A light robot counts wheel turns to know where it is, so its tyres must keep their diameter and must not creep.
- Rolling diameter: 48 mm.
- It sits on a metal rim 44 mm across and 7.5 wide. The rim's inner edge has a lip 45 across and 0.8 wide, and the tyre may not stand out past either side of the rim.
- Each tyre carries about 2.5 N, half the weight of the 500 g robot, and drives with up to 3.75 N at the floor, on smooth painted board.
- The robot spins on the spot, which scrubs the tread sideways.
- Users must be able to renew a worn tyre at a school bench.
- 1,000 a year, with money for one simple mould.

A tyre stretched over the rim would change its outside diameter with every batch of rubber. I mould it at its running size instead: 48 outside and 44.04 inside, where the 0.04 is room for adhesive.

Natural rubber grips clean painted board well, with a friction of about 0.8. Under 2.5 N that passes only 0.8 x 2.5 = 2 N, not the 3.75 N asked, which would need a friction of 1.5. At full drive the tyre slips and the count of wheel turns goes wrong. So I ask the writer of the robot's program to speed up and brake at no more than 2 m/s². That takes 0.5 x 2/2 = 0.5 N at each tyre. The robot's weight of 4.9 N sits about 28 mm above the floor and 6 mm behind the axle, so speeding up puts (4.9 x 6 + 0.5 x 2 x 28)/50 = 1.1 N on the tail skid, 50 mm behind the axle. Each tyre keeps (4.9 - 1.1)/2 = 1.9 N and grips with 0.8 x 1.9 = 1.5 N, which leaves room for dust and for the skid's drag. The 3.75 N stays missed, and a grippier rubber wouldn't cure it: speeding up with that drive at both tyres would put (4.9 x 6 + 2 x 3.75 x 28)/50 = 4.8 N on the tail skid and leave the two tyres 0.1 N between them. The lead engineer must choose between this limit and a heavier robot.

The tyre is just under 2 mm thick, so it has little depth to squash and the rolling diameter stays steady. A contact adhesive that peels holds it. The drive force spread over the seat is 3.75/926 = 0.004 MPa, so a weak bond is enough and a worn tyre comes off by hand.

A recess 45.04 across and 0.8 deep in one side swallows the rim's lip. The tyre stops there and ends flush at both sides. The outer edges have a 0.5 radius, so they don't catch when the robot spins.

It is pressed in a two-part mould. The mould parts at the outer shoulder, which keeps flash off the tread.

CAD program (CadQuery, mm):

```python
"""Tyre."""

import cadquery as cq

TYRE_D = 48
RIM_D = 44
RIM_W = 7.5
LIP_D, LIP_W = 45, 0.8  # on the rim's inner edge: the tyre's stop, sunk in its side
TYRE_BOND = 0.04  # the tyre is moulded at its running size; this is the room, on the diameter, for its adhesive
TYRE_EDGE_R = 0.5

tyre = (
    cq.Workplane("XY")
    .circle(TYRE_D / 2)
    .extrude(RIM_W)
    .edges("%CIRCLE")
    .fillet(TYRE_EDGE_R)
    .cut(cq.Workplane("XY").circle((RIM_D + TYRE_BOND) / 2).extrude(RIM_W))
    .cut(cq.Workplane("XY").circle((LIP_D + TYRE_BOND) / 2).extrude(LIP_W))
)

result = tyre
```
